Upper housing of a steering servo, 100,000 a year. It closes the gear train and hangs the servo in its bay. In mm, heights from its bottom edge, x from the centre.

- Bay: opening 41 × 21, mounting face at 4.0, four 4.5 holes at 49.7 × 10.
- Middle housing: 40.2 × 20.4 outside, lip 37.8 × 18.0, 0.8 high, cut away at the corners as far as x ±15.7, y ±5.8. Four 2.0 thread-forming screws come up 6.7 at x ±17.8, y ±7.9.
- Output at x 10.2: a 17.6 wheel from 3.0 to 8.9, a bushing 8.4 across and 2.0 long from 12.2 up. The shaft is 5.95 across, above a 7.0 hub that ends at 12.0. The horn starts at 15.4.
- A lug on that wheel, 2.4 wide, reaches 7.2 out and up to 11.3. Stop it at ±95° from +x, at 0.61 N m.
- Two 1.5 pins need steadying: x −0.8, top at 13.8; x −10.0, top at 13.6. Their gears end at 11.8; the one at x −0.8 is 14.5 across from 9.2 up.

The bushing pushes sideways with 110 N.

The bushing's 110 N should reach the mounting screws through one piece, so flanges and bushing seat share this moulding. PA6-GF30 gives the stiffness. The flanges are 2.4 mm thick, each with a rounded rib into the wall.

The roof lies at 13.8, but the bushing ends at 14.2. A collar up to 15.2 gives the seat its depth and a shoulder above it, and still clears the horn. The pin sockets have the same problem: they end at 14.0 and 13.8, so a round cap and the raised label platform leave 0.7 mm of cover over them.

Two ribs hang from the ceiling as stops, each with two buttresses behind it. The corner screw bosses would come within about 0.1 mm of the output wheel, so they are cut back round it. The end wall would touch the wheel, so it is cut back too.

Side walls are 1.1 mm, but only about 0.8 where the end wall is cut back. The sockets, bushing seat and stops all open downward, so a single core forms them and holds their positions to each other.

CAD program (CadQuery, mm):

```python
"""Top case. Its bottom edge is at z = 23.0 (upper_seam), so a height from that edge is z less 23.0."""

from math import radians, sin, tan
import cadquery as cq

case_l, case_w, corner_r = 40.2, 20.4, 1.0
upper_seam = 23.0
edge_r, small_r, blend_r = 0.3, 0.5, 0.2
draft, steep_draft = 0.5, 5
wall = 1.1
lead_in, small_lead_in = 0.3, 0.15
gap = 0.1
pilot_play = 0.02
shoulder_low, shoulder_high, shoulder_knee_x = 33.1, 35.9, -2.5
shoulder_end_x, shoulder_end_z = 18.3, 34.4
roof_z, roof_w, roof_end_x = 36.8, 17.9, 19.3
nose_x, nose_angle = -19.4, 57  # the roof's sloping end, from its foot on the shoulder
channel_z, channel_end_x = 36.3, 0.8  # the channel across the roof, between label platform and collar
cross_rib_w, cross_rib_z = 1.1, 36.6
cap_x, cap_d, cap_z = -1.4, 4.9, 37.7  # the cap over the centre pin
moat_d, moat_z = 7.2, 36.1
platform_x, platform_l, platform_w, platform_z = -11.4, 11.3, 17.4, 37.5
collar_foot_d, collar_top_d, collar_z, collar_bore = 13.1, 11.4, 38.2, 6.3
vestige_x, vestige_w, vestige_h, vestige_t = 0.3, 0.8, 2.7, 0.1  # the trimmed gate
roof_wall, ceiling_z, socket_boss_d = 1.2, 35.2, 4.0
gear_relief_d = 18.2  # walls and bosses are eased round the output wheel
flange_l, flange_w, flange_r, flange_edge_r = 56.8, 18.4, 0.5, 0.2
flange_z, flange_t = 27.0, 2.4
mount_pitch_x, mount_pitch_y, mount_d = 49.7, 10.0, 4.5
gusset_l, gusset_t, gusset_root, gusset_nose, gusset_r = 3.4, 1.1, 1.4, 0.7, 1.0
screw_x, screw_y = 17.8, 7.9
screw_pilot = 1.7
screw_boss_r = 2.0
pilot_end_z = 32.0
stages = [
    (0.3, 10, 50, 9.0, 0.5, 3.8, 15.3, 0.09),  # motor to gear 1
    (0.4, 9, 36, 9.2, 0.55, 4.65, 15.3, 0.08),  # gear 1 to gear 2
    (0.5, 9, 27, 9.2, 0.45, 5.8, 14.5, 0.06),  # gear 2 to gear 3
    (0.5, 10, 34, 11.0, 0.25, 6.25, 17.6, 0.05),  # gear 3 to output
]
output_x = 10.2
centre_x = output_x - stages[3][3]
end_x = centre_x - stages[2][3]
pin_d = 1.5
centre_pin_z, centre_pin_l, end_pin_z, end_pin_l = 20.8, 16.0, 26.6, 10.0
pin_boss_d = 3.4
end_float = 0.2
wheel_gap = 0.3
gear1_z, gear1_face, gear2_face, output_face, gear3_face = 22.7, 1.0, 1.7, 5.9, 2.6
gear1_h = gear1_face + gear2_face + 2 * wheel_gap
gear2_z, gear3_z = gear1_z + gear1_face + wheel_gap, gear1_z + gear1_h
gear3_h = output_face + wheel_gap + gear3_face
gear2_h = gear3_z + gear3_h - gear2_z
output_wheel_z = gear3_z
lug_w = 2.4
stop_t = 1.6
stop_start = 4.4
travel = 95
buttress_l, buttress_t, buttress_places = 1.8, 1.0, (5.6, 7.6)  # ribs behind each stop
bushing_d, bushing_h, bushing_press = 8.4, 2.0, 0.03
screw_places = [(sx * screw_x, sy * screw_y) for sx in (-1, 1) for sy in (-1, 1)]


def block(length, width, radius, z0, z1, at=(0, 0), taper=draft):
    """A rounded block that has its size at z0 and narrows toward z1."""
    inset = abs(z1 - z0) * tan(radians(taper))
    start = cq.Sketch().rect(length, width).vertices().fillet(radius)
    end = cq.Sketch().rect(length - 2 * inset, width - 2 * inset).vertices().fillet(radius - inset)
    return (
        cq.Workplane("XY", origin=(*at, z0))
        .placeSketch(start, end.moved(cq.Location(cq.Vector(0, 0, z1 - z0))))
        .loft(ruled=True)
    )


def post(d, z0, z1, at=(0, 0), taper=draft, mouth=0.0):
    """A round boss or bore, d across at z0 and narrowing toward z1; mouth flares it at z0."""
    way, r0 = (1 if z1 > z0 else -1), d / 2
    r1 = r0 - abs(z1 - z0) * tan(radians(taper))
    start = [(r0 + mouth, z0), (r0, z0 + way * mouth)] if mouth else [(r0, z0)]
    points = [(0, z0), *start, (r1, z1), (0, z1)][::way]
    return cq.Workplane("YZ", origin=(*at, 0)).polyline(points).close().revolve(360, (0, 0, 0), (0, 1, 0))


def bore(d, z0, z1, at=(0, 0), taper=0.0, mouth=0.0):
    return post(d, z0, z1, at, taper, mouth)


def side_profile(points, width):
    """An outline in x and z, carried across the case."""
    return cq.Workplane("XZ", origin=(0, width / 2, 0)).polyline(points).close().extrude(width)


def screw_bosses(z0, z1, more=0.0):
    """Four blocks that keep the corners round the case screws out of a room."""
    size, r = 8, screw_boss_r + more
    at = (screw_x - r + size / 2, screw_y - r + size / 2)
    return block(size, size, r, z0, z1, at).mirror("YZ", union=True).mirror("XZ", union=True)


def rings(body, *heights):
    """The full circles among a piece's edges at the given heights."""
    return body.edges().filter(lambda e: e.IsClosed() and any(abs(e.Center().z - z) < gap / 10 for z in heights))


def shoulder_line(inset):
    """The top case from the side: the shoulder climbs toward the output, and its far end is bevelled."""
    end, past = case_l / 2, 1
    climb = (shoulder_high - shoulder_low) / (end + shoulder_knee_x)
    fall = (shoulder_high - shoulder_end_z) / (end - shoulder_end_x)
    return [
        (-end - past, upper_seam),
        (end + past, upper_seam),
        (end + past - inset / 2, shoulder_end_z - past * fall - inset),
        (shoulder_end_x - inset / 2, shoulder_high - inset),
        (shoulder_knee_x, shoulder_high - inset),
        (-end - past, shoulder_low - past * climb - inset),
    ]


def nose_at(z, inset=0.0):
    """The point of the roof's sloping end at height z."""
    return (nose_x + (z - shoulder_low) / tan(radians(nose_angle)) + inset / sin(radians(nose_angle)), z)


def roof_block():
    """The narrower upper storey of the top case, with its sloping nose."""
    foot = shoulder_low - edge_r
    outline = [nose_at(foot), (case_l, foot), (case_l, roof_z), nose_at(roof_z)]
    return (
        block(case_l, roof_w, small_r, foot, roof_z, (roof_end_x - case_l / 2, 0), taper=1)
        .intersect(side_profile(outline, case_w))
        .faces(">Z or <X")
        .edges()
        .filter(lambda e: e.Center().z > shoulder_low)
        .fillet(edge_r)
    )


def gusset():
    """The rounded rib on the flange at +x, and the blend of that flange into the wall."""
    top, root, nose = flange_z + flange_t, case_l / 2 - edge_r, case_l / 2 + gusset_l
    face = case_l / 2 - (flange_t + edge_r) * tan(radians(draft))
    outline = [(root, top), (nose, top), (nose - small_r, top + gusset_nose), (root, top + gusset_root)]
    rib = (
        side_profile(outline, gusset_t)
        .edges("|Y")
        .edges(">>X[-2]")
        .fillet(gusset_r)
        .edges()
        .filter(lambda e: e.Center().z > top + gap and e.Center().x > case_l / 2 and abs(e.Center().y) > gap)
        .fillet(blend_r)
    )
    sag = edge_r * (1 - sin(radians(45)))
    blend = (
        cq.Workplane("XZ", origin=(0, flange_w / 2 - edge_r, 0))
        .moveTo(face - edge_r, top)
        .lineTo(face + edge_r, top)
        .threePointArc((face + sag, top + sag), (face, top + edge_r))
        .lineTo(face - edge_r, top + edge_r)
        .close()
        .extrude(flange_w - 2 * edge_r)
    )
    return rib.union(blend)


def stop(side):
    """One end stop of the output wheel, with the ribs behind it."""
    return (
        cq.Workplane("XY", origin=(output_x, 0, output_wheel_z + output_face + wheel_gap))
        .transformed(rotate=(0, 0, side * travel))
        .pushPoints([(stop_start, side * (lug_w + stop_t) / 2)])
        .box(case_w / 2, stop_t, output_face, centered=(False, True, False))
        .pushPoints([(r, side * (lug_w / 2 + stop_t + buttress_l / 2)) for r in buttress_places])
        .box(buttress_t, buttress_l, output_face, centered=(True, True, False))
    )


def gear_room():
    """The room inside the top case, less its bosses and stops."""
    low = shoulder_low - 2 * roof_wall
    loft_outline = [
        (wall + gap - case_l / 2, low),
        (case_l, low),
        (case_l, ceiling_z),
        nose_at(ceiling_z, roof_wall),
        nose_at(low + roof_wall, roof_wall),
    ]
    loft_room = block(
        case_l, roof_w - 2 * roof_wall, small_r, low, ceiling_z, (roof_end_x - wall - case_l / 2, 0), taper=1
    ).intersect(side_profile(loft_outline, case_w))
    platform_room = block(
        platform_l - 3 * roof_wall, platform_w - 2 * roof_wall, small_r,
        ceiling_z, platform_z - roof_wall, (platform_x + small_r, 0), steep_draft,
    )
    return (
        block(case_l - 2 * wall, case_w - 2 * wall, small_r, upper_seam, roof_z)
        .intersect(side_profile(shoulder_line(roof_wall), case_w))
        .union(loft_room)
        .union(platform_room)
        .cut(screw_bosses(roof_z, upper_seam, more=gap))
        .union(post(gear_relief_d, upper_seam, output_wheel_z + output_face + end_float + wheel_gap, (output_x, 0)))
        .cut(post(socket_boss_d, roof_z, gear3_z + gear3_h + end_float, (centre_x, 0), steep_draft))
        .cut(post(pin_boss_d, roof_z, gear2_z + gear2_h + end_float, (end_x, 0), taper=1))
        .cut(stop(-1))
        .cut(stop(1))
    )


roof, rib, room = roof_block(), gusset(), gear_room()
flange_top, channel_start = flange_z + flange_t, platform_x + platform_l / 2 - gap

# Walls, widest at the underside of the flanges, and the sloping shoulder
top = (
    block(case_l, case_w, corner_r, flange_z, roof_z)
    .intersect(side_profile(shoulder_line(0), 2 * case_w))
    .edges()
    .filter(
        lambda e: e.Center().z > shoulder_low - edge_r
        and (abs(e.Center().y) > gap or abs(e.Center().x) > shoulder_end_x + gap)
    )
    .fillet(edge_r)
    .union(block(case_l, case_w, corner_r, flange_z, upper_seam))
    .edges("<Z")
    .fillet(small_lead_in)
)
# The long edges where the roof's sides stand on the shoulder
top = (
    top.union(roof)
    .edges()
    .filter(
        lambda e: e.Length() > roof_w / 2
        and roof_w / 2 - edge_r < abs(e.Center().y) < roof_w / 2
        and e.Center().z < shoulder_high + gap
    )
    .fillet(blend_r)
)

# Channel across the roof, with the rib and the cap over the centre pin
channel = block(
    channel_end_x - channel_start, 2 * case_w, small_r,
    roof_z, channel_z, ((channel_end_x + channel_start) / 2, 0), steep_draft,
)
top = (
    top.cut(channel)
    .cut(bore(moat_d, roof_z, moat_z, (cap_x, 0), steep_draft))
    .union(block(cross_rib_w, roof_w - edge_r, edge_r, moat_z, cross_rib_z, (cap_x, 0), steep_draft))
    .union(post(cap_d, moat_z, cap_z, (cap_x, 0), taper=2))
    .edges(">Z")
    .fillet(edge_r)
)

# Label platform and output collar
platform = (
    block(platform_l, platform_w, small_r, channel_z, platform_z, (platform_x, 0), taper=2)
    .faces(">Z")
    .edges()
    .fillet(blend_r)
)
collar = cq.Solid.makeCone(
    collar_foot_d / 2, collar_top_d / 2, collar_z - roof_z, cq.Vector(output_x, 0, roof_z), cq.Vector(0, 0, 1)
)
top = top.union(platform).union(cq.Workplane(obj=collar))
top = rings(top, collar_z, roof_z).fillet(edge_r)

# Flanges with their gussets and mounting holes
flanges = (
    block(flange_l, flange_w, flange_r, flange_z, flange_top, taper=1)
    .faces(">Z")
    .edges()
    .fillet(flange_edge_r)
)
top = top.union(flanges).union(rib).union(rib.rotate((0, 0, 0), (0, 0, 1), 180))
for x in (-mount_pitch_x / 2, mount_pitch_x / 2):
    for y in (-mount_pitch_y / 2, mount_pitch_y / 2):
        top = top.cut(bore(mount_d, flange_top, flange_z, (x, y), taper=1))
top = rings(top, flange_top).fillet(blend_r)
vestige = cq.Workplane("XY", origin=(vestige_x, -case_w / 2, flange_z)).box(
    vestige_w, 2 * vestige_t, vestige_h, centered=(True, True, False)
)
top = top.union(vestige)

# Inside: gear room, the bushing's seat, the sockets that slip over the pins, and the pilots of the case screws
top = (
    top.cut(room)
    .cut(bore(bushing_d - bushing_press, ceiling_z, ceiling_z + bushing_h, (output_x, 0), mouth=small_lead_in))
    .cut(bore(collar_bore, ceiling_z, collar_z, (output_x, 0)))
)
for x, pin_top in ((centre_x, centre_pin_z + centre_pin_l), (end_x, end_pin_z + end_pin_l)):
    top = top.cut(bore(pin_d + pilot_play, gear3_z + gear3_h + end_float, pin_top + end_float, (x, 0), mouth=lead_in))
for place in screw_places:
    top = top.cut(bore(screw_pilot + gap, upper_seam, pilot_end_z, place, draft, lead_in))

result = top
```
